- Steadies a hot vapour tube where it passes through a water-cooled bulkhead, and keeps heater leads from touching metal.
- Datum: floor of the bulkhead's round recess, z = 0, on the tube's axis. The recess is 72.4 mm across and 5.5 mm deep, and the bore through its floor is 63.85 mm.
- The tube is 15.5 mm outside. A metal boss on it, 22 mm across and with its face at z = 6.5, carries the part. On heating, the boss moves about 0.8 mm toward z = 0.
- Two live 2 mm leads pass at x = 18.5, y = ±2.4, and a 1.6 mm thermocouple at x = 12, y = 7.
- The space behind is pumped only through this part: leave at least 3 cm² open.
- The tube joins a 400 °C reservoir to a 950 °C nozzle, in ultra-high vacuum.
- Quantity: four a year.

The part touches a hot tube, a cold wall and two live wires at once, so it has to be a ceramic that takes uneven heat. Hot-pressed boron nitride does, and a disc of it is simply turned and drilled.

The disc is 72 mm across, 0.2 mm clear of the recess all round, so it can slide as the tube grows. It is 5 mm thick. Lying on the boss, it starts 1.5 mm from the recess floor, and the 0.8 mm of growth does not close that gap.

The centre hole is 15.7 mm, 0.1 mm clear of the tube. Three 2.2 mm holes take the leads and the thermocouple, and 2.7 mm of ceramic stands between the two live ones.

Three 12 mm vents at a radius of 22 mm, on the three sides away from the leads, give 3 × 113 = 339 mm² of open area. As plain openings they would pass about 39 l/s of air.

The part in OpenSCAD (millimetres):

```openscad
// Cracker support disc.
// Centres the vapour tube in the bulkhead and holds the leads apart; the space behind is pumped through its vents.
// Here z = 0 is the face that lies on the boss, 6.5 mm from the recess floor; z points the same way as in the brief.

$fn = 96;

function polar(azimuth, r) = [r * cos(azimuth), r * sin(azimuth)];

FOIL_T = 0.3;
LEAD_D = 2;
CELL_HEATER_R = 17.5;
CELL_RUNS = 24;
LEAD_ON_FOIL = (FOIL_T + LEAD_D) / 2;
NOZZLE_LEADS = [for (side = [-1, 1]) polar(side * 180 / CELL_RUNS, CELL_HEATER_R + LEAD_ON_FOIL)];
VAPOUR_TUBE = 15.5;
SUPPORT_DISC_D = 72;
SUPPORT_DISC_T = 5;
SUPPORT_DISC_VENT = 12;
SUPPORT_DISC_VENTS = [for (azimuth = [90, 180, 270]) polar(azimuth, 22)];
CRACKER_SENSOR = [12, 7];
SUPPORT_DISC_HOLES = [each NOZZLE_LEADS, CRACKER_SENSOR];

module holes(d, at) {
    for (p = at)
        translate(p)
            circle(d = d);
}

module cracker_support_disc() {
    translate([0, 0, -SUPPORT_DISC_T])
        linear_extrude(height = SUPPORT_DISC_T)
            difference() {
                circle(d = SUPPORT_DISC_D);
                circle(d = VAPOUR_TUBE + 0.2);
                holes(LEAD_D + 0.2, SUPPORT_DISC_HOLES);
                holes(SUPPORT_DISC_VENT, SUPPORT_DISC_VENTS);
            }
}

cracker_support_disc();
```
